Standing lengthwise on a laminator's lid plate, this member stiffens the lid and carries one end of its release belt's drums, a brush and a crumb tray, all of which must come out with the lid in place. From the lid's middle and the plate's top, cross ribs 220 high butt against it and lift beams cross it at y = ±3,112.5; drum axles of 50 with flats of 42 lie at y = ±4,730, z = 140, the one at +4,730 pushed outward by a plunger of 1.7 kN that needs 25 behind the axle; a brush axle of 30 with flats of 24 lies at y = -4,946, z = 356, and a tray 200 wide and 40 high stands at y = -5,040, z = 200. Two such members share a lid of 89 kN, which rises 200 each cycle and is also slung by crane; the next stations begin at y = ±5,280, and 360 are needed a year.

One plate can be both spine and bracket, so everything is cut into a single outline: S355, 25 thick, laser-cut, and painted once the lid is welded.

It is 220 high, level with the ribs, so that the lift beams lie flat on both. Half the lid, 4.9 N/mm, hangs from points 6,225 apart: 4.9 x (6,225² / 8 - 1,397² / 2) = 19 kN m. That is about 125 MPa at the middle sling hole, without counting the lid plate's help. Three sling holes of 70 serve the crane.

The drum slots open at the ends. The belt pulls each axle inward, away from the mouth, and a step of 5 near the mouth keeps it in while the belt is off. The entry slot runs 25 deeper for the plunger.

At the exit end a post holds the brush in a notch open at the top. The tray lies on an arm behind a lip of 5. That arm starts above the drum slot, so the drum's axle can leave beneath it.

The part in CadQuery (millimetres):

```python
"""Lid side. The lid's spine; its ends carry the release belt's drums, and its exit end the brush and the tray under it."""

import math
import cadquery as cq

SIDES = (1, -1)
PASS_Z = 1000
BAY = 1245  # pitch of the lid's ribs
CLOTH_T = 0.25
CHAMBER_H = 30
CLAMP_BAR_Z = PASS_Z + 2 * CLOTH_T
LID_Z = CLAMP_BAR_Z + CHAMBER_H
LID_T = 30
RIB_H = 220
LID_TOP = LID_Z + LID_T
LID_SIDE_T = 25
LID_SIDE_END = 4860
AXLE_FLATS = 42
SLOT_PLAY = 0.4
KEEPER_H, KEEPER_L = 5, 20
SLOT_TOP = AXLE_FLATS / 2 + SLOT_PLAY + KEEPER_H + 2
DRUM_D = 400
DRUM_Y = 4730
DRUM_Z = CLAMP_BAR_Z + DRUM_D / 2
BRUSH_D = 210
BRUSH_AXLE = 30
BRUSH_FLATS = 24
BRUSH_ANGLE = 45
BRUSH_REACH = DRUM_D / 2 + CLOTH_T + BRUSH_D / 2
TOP_BRUSH_Y = DRUM_Y + BRUSH_REACH * math.sin(math.radians(BRUSH_ANGLE))
TOP_BRUSH_Z = DRUM_Z + BRUSH_REACH * math.cos(math.radians(BRUSH_ANGLE))
CRUMB_W = 200
CRUMB_H = 40
TOP_CRUMB_Y = DRUM_Y + 310
TOP_CRUMB_Z = DRUM_Z + 60
PLUNGER_OUT = 25
ALONG_X = "YZ"


def span(size, middle=0):
    return middle - size / 2, middle + size / 2


def block(xs, ys, zs):
    """A box between two values on each axis."""
    size = [abs(b - a) for a, b in (xs, ys, zs)]
    middle = tuple(sum(ends) / 2 for ends in (xs, ys, zs))
    return cq.Workplane("XY").box(*size).translate(middle)


def cut_axle_slot(body, y, z, reach, thick):
    """Takes an axle's flats. The belt pulls the axle home, and a step in the open end keeps it in while the belt is off."""
    way, home, low, high = math.copysign(1, reach), AXLE_FLATS / 2, -AXLE_FLATS / 2, AXLE_FLATS / 2 + SLOT_PLAY
    mouth, step = abs(reach), abs(reach) - KEEPER_L
    corners = [(-home, low), (step, low), (step, low + KEEPER_H), (mouth, low + KEEPER_H), (mouth, SLOT_TOP), (home + KEEPER_H, SLOT_TOP), (home, high), (-home, high)]
    slot = (
        cq.Workplane(ALONG_X)
        .polyline([(y + way * along, z + up) for along, up in corners])
        .close()
        .extrude(thick / 2, both=True)
    )
    return body.cut(slot)


drum_z, brush_z, tray_z = (z - LID_TOP for z in (DRUM_Z, TOP_BRUSH_Z, TOP_CRUMB_Z))
post, (outer, inner) = -TOP_BRUSH_Y - 40, span(CRUMB_W + 4, -TOP_CRUMB_Y)
side = (
    cq.Workplane(ALONG_X)
    .polyline([
        (-LID_SIDE_END, 0), (LID_SIDE_END, 0), (LID_SIDE_END, RIB_H), (post + 400, RIB_H), (post + 120, brush_z + 40), (post, brush_z + 40),
        (post, tray_z + CRUMB_H + 15), (inner, tray_z + CRUMB_H + 15), (inner, tray_z), (outer, tray_z), (outer, tray_z + KEEPER_H),
        (outer - LID_SIDE_T, tray_z + KEEPER_H), (outer - LID_SIDE_T, drum_z + SLOT_TOP), (-LID_SIDE_END, drum_z + SLOT_TOP),
    ])
    .close()
    .extrude(LID_SIDE_T / 2, both=True)
)

# sling holes
side = side.cut(
    cq.Workplane(ALONG_X, origin=(0, 0, RIB_H - 80))
    .rarray(2 * BAY, 1, 3, 1)
    .circle(35)
    .extrude(LID_SIDE_T / 2, both=True)
)

for end, home in zip(SIDES, (DRUM_Y - PLUNGER_OUT, DRUM_Y)):
    side = cut_axle_slot(side, end * home, drum_z, end * (LID_SIDE_END - home), LID_SIDE_T)
side = side.cut(block(span(LID_SIDE_T), span(BRUSH_FLATS + SLOT_PLAY, -TOP_BRUSH_Y), (brush_z - BRUSH_AXLE / 2, brush_z + 40)))

result = side
```
